A parking brake and an encoder sit on the back end of a vehicle's traction motor, low over the floor, and need shielding from splashes and dirt.

Datum: the motor's axis, and the face that the brake is mounted on; z away from the motor.

- The brake stands on a round aluminium adapter, 168 in diameter, from z = -18 to 0. Its rim has three M4 threads at 120 degrees, at z = -8.
- Brake: 148 in diameter, to z = 64. A lead beside it reaches 82 from the axis.
- Encoder: to z = 112. Its angled plug, 16 in diameter, points away from the motor 55 from the axis, in line with one of the threads, and ends at z = 116. A 7 mm cable leaves it. The plug must be able to pass through the cover.
- The plug's cable turns aside and runs across at z = 155.
- It carries no load but its own weight and vibration.
- 40 a year.

Everything inside is round and lies on one axis, so the cover is a cup. At 40 a year it is spun from 1050-H14 aluminium over a simple former, then trimmed and drilled. The wall is 1.5 mm.

The inside diameter is 168.6, which slips over the adapter with 0.3 mm all round and clears the brake's lead by 2. The cup is 138 deep overall and laps 16 mm onto the adapter. That puts its floor's inside at z = 120.5, 4.5 past the plug, and its outside at 122, well short of the crossing cable.

Spinning needs a rounded corner, so the floor meets the wall with a 12 mm inside radius.

Three 4.5 mm holes, 8 mm from the rim, match the adapter's threads. A 22 mm hole, 55 off the axis and in line with one of them, is 6 mm wider than the plug, so that the plug can be threaded through tilted; whether its elbow passes is to be tried. A grommet closes the rest.

The part in OpenSCAD (millimetres):

```openscad
// Brake cover. Spun cup; its floor's inside is at z = 0, which is the brief's z = 120.5, and z runs toward the motor, against the brief's.

$fn = 192;

ADAPTER_D = 168;
ADAPTER_T = 18;
PLUG_R = 55;
COVER_T = 1.5;
COVER_L = 138;
COVER_R = 12;
COVER_LAP = 16;
COVER_HOLE = 22;  // the hole is meant for an angled M12 plug, whose elbow is to be tried in it
CLEAR_M4 = 4.5;

COVER_ANGLES = [0, 120, 240];
COVER_SCREW_Z = 10;
COVER_BORE = ADAPTER_D + 0.6;
COVER_HOLES_Z = COVER_L - COVER_T - COVER_SCREW_Z + ADAPTER_T - COVER_LAP;

inside = COVER_BORE;
deep = COVER_L - COVER_T;
eps = 0.01;

// A round boss or hole from z0 to z1.
module disc(d, z0, z1) {
    translate([0, 0, z0]) cylinder(d = d, h = z1 - z0);
}

// A disc whose lower rim is rounded with radius r.
module rounded_disc(d, z0, z1, r) {
    rotate_extrude()
        hull() {
            translate([0, z0]) square([d / 2 - r, z1 - z0]);
            translate([0, z0 + r]) square([d / 2, z1 - z0 - r]);
            translate([d / 2 - r, z0 + r]) circle(r);
        }
}

// Turns z to point away from the axis.
module radial(angle, z) {
    rotate([0, 0, angle]) translate([0, 0, z]) rotate([0, 90, 0]) children();
}

module cover() {
    difference() {
        rounded_disc(inside + 2 * COVER_T, -COVER_T, deep, COVER_R + COVER_T);
        rounded_disc(inside, 0, deep + eps, COVER_R);
        translate([PLUG_R, 0, 0]) disc(COVER_HOLE, -COVER_T - eps, eps);
        for (angle = COVER_ANGLES)
            radial(angle, COVER_HOLES_Z) disc(CLEAR_M4, 0, inside);
    }
}

cover();
```
